Design the front cap of a furniture actuator's guide tube, 50,000 a year: it guides a 24 mm anodised aluminium rod at 5 mm/s through 10,000 double strokes of 182 mm, with no intended side load, and holds a 24 × 1 mm O-ring that wipes it. The tube's sawn end is 35 mm round outside, with a 14 mm wide channel rising 31.5 mm from the axis; its 32 mm bore has three ribs, 4.6 mm wide and reaching in to 12.7 mm radius, at 60° either side of the channel and opposite it, each with a 1.8 mm screw port at 15 mm radius. From that end, a switch leaves 21 mm of depth inside and the rod's eye leaves 14 mm outside, and the joint must stand splashes (IP44), use at 5 to 40 °C and delivery at −20 °C.

The rod slides 10,000 × 2 × 0.182 m = 3640 m through this cap, so I chose acetal, which runs well on anodised aluminium and hardly swells when wet. It is injection moulded.

- **Bore:** 24.2 mm at the flange, opening to 24.5 mm inside for draft. At −20 °C the acetal closes by about 24 × 0.00011 × 40 = 0.1 mm, and the rod still runs free.
- **Guide:** it reaches 15 mm into the tube, 31.8 mm across in the 32 mm bore. Three gaps, 5.6 mm wide at the tip, let it pass the tube's ribs.
- **Wiper groove:** 25.6 mm across, which leaves (25.6 − 24) / 2 = 0.8 mm for the 1 mm cord, a squeeze of 20%. The groove is an undercut in the bore, so it is turned after moulding.
- **Flange:** 3 mm thick and shaped like the tube, so it closes the channel too. Three 2.4 mm holes let small screws into the ports.
- **Splashes:** laid dry on the sawn end, the flange misses IP44: the channel's top is 31.5 − 15 × sin 30° = 24 mm above the upper two screws, so nothing presses it shut there. So before the cap goes on, the tube's end is wiped free of grease and gets an unbroken 1 mm bead of non-setting butyl sealant, round the channel too, and each screw a dab under its head; the flange is then pressed down by hand over the channel, where the butyl's tack holds it. Butyl sticks to acetal, which silicone hardly does, and gives off no silicone vapour to foul the switch's contacts.

CAD program (build123d, mm):

```python
"""Tube cap."""

from build123d import *

DRAFT = 1
TUBE_R = 17.5
CHANNEL_W = 14
CHANNEL_TOP = 31.5
CAP_T, CAP_PROUD, PORT_R, PORT_ANGLE = 3, 0.3, 15, 30
TUBE_WALL = 1.5
PORT_W = 4.6
GUIDE_L = 15
GUIDE_PLAY = 0.2
WIPER_GROOVE = 25.6
WIPER_W = 1.3
TUBE_BORE = 2 * (TUBE_R - TUBE_WALL)
ROD_D = 24
SUB = Mode.SUBTRACT


def spun(*steps, at=Location(), mode=Mode.ADD):
    """Revolves (height, diameter) steps about the z axis of a place."""
    with BuildSketch(Plane(at * Plane.XZ.location)) as half:
        Polygon((0, steps[0][0]), *[(d / 2, z) for z, d in steps], (0, steps[-1][0]), align=None)
    revolve(half.sketch, Axis.Z.located(at), mode=mode)


def span(x0, x1, y0, y1, mode=Mode.ADD):
    Polygon((x0, y0), (x1, y0), (x1, y1), (x0, y1), align=None, mode=mode)


def tube_outline(grow=0.0):
    with BuildSketch() as outline:
        Circle(TUBE_R + grow)
        span(-CHANNEL_W / 2 - grow, CHANNEL_W / 2 + grow, 0, CHANNEL_TOP + grow)
        fillet(outline.vertices().group_by(Axis.Y)[-1], max(1 + grow, 0.4))
        fillet(outline.vertices().filter_by_position(Axis.Y, 1, TUBE_R + grow), 0.8)
    return outline.sketch


groove = True

with BuildPart() as cap:
    spun((0, TUBE_BORE - GUIDE_PLAY), (GUIDE_L, TUBE_BORE - GUIDE_PLAY - 0.3))  # guide for the rod
    with BuildSketch(Plane.XY.offset(GUIDE_L)), PolarLocations(PORT_R, 3, PORT_ANGLE):
        Rectangle(2 * PORT_W, PORT_W + 1)
    extrude(amount=-GUIDE_L, taper=DRAFT, mode=SUB)
    extrude(tube_outline(CAP_PROUD), -CAP_T)  # flange, bedded on a bead of butyl sealant
    spun((-CAP_T, ROD_D + GUIDE_PLAY), (0, ROD_D + GUIDE_PLAY), (GUIDE_L, ROD_D + GUIDE_PLAY + 0.3), mode=SUB)
    if groove:
        spun((-WIPER_W / 2, WIPER_GROOVE), (WIPER_W / 2, WIPER_GROOVE), at=Pos(0, 0, -CAP_T / 2), mode=SUB)
    with PolarLocations(PORT_R, 3, PORT_ANGLE):
        Hole(1.2)

result = cap.part
```
